- The stop that keeps a pressure washer's adjuster from being screwed past 250 bar.
- Runs on an M22 x 1 male brass thread. It is set once, on test, and must then stay put.
- The adjuster, a hexagon 25 mm across flats, comes down flat on its upper face.
- The thread offers 6 mm of length for it below the adjuster's lowest position.
- A knob's skirt passes over it, with a bore of 29.7 mm at its narrowest there.
- Load: the push of a hand-turned adjuster, at up to 3 N m on the knob.
- Outdoors, wet.
- Volume: 5,000 a year.

Nothing presses this nut down onto a face, so it cannot lock by tightening. It needs its own grip on the thread. A radial 3 mm hole at half height takes an M3 set screw, which bears on the male thread once the test pressure is right.

The nut is a plain ring, 28 mm across and 6 mm high, turned from C360 brass bar. It needs no flats, because it is run into place by hand before the screw is tightened. The 28 mm diameter leaves at least 0.8 mm a side inside the skirt, and a 3 mm wall round the thread. An M3 x 3 screw therefore ends flush and cannot catch the knob. Both rims have 0.4 mm chamfers.

The part in OpenSCAD (millimetres):

```openscad
// Locknut.

$fn = 96;

KNOB_THREAD = [22, 1];
LOCKNUT = [28, 6];

chamfer = 0.4;
cross_hole_r = 1.5;

module nut() {
    r = LOCKNUT[0] / 2;
    h = LOCKNUT[1];
    bore_r = KNOB_THREAD[0] / 2;

    rotate_extrude()
        polygon([
            [bore_r, 0],
            [r - chamfer, 0],
            [r, chamfer],
            [r, h - chamfer],
            [r - chamfer, h],
            [bore_r, h]
        ]);
}

// Radial hole through the +y wall only
module cross_hole() {
    translate([0, 0, LOCKNUT[1] / 2])
        rotate([-90, 0, 0])
            cylinder(r = cross_hole_r, h = LOCKNUT[0]);
}

difference() {
    nut();
    cross_hole();
}
```
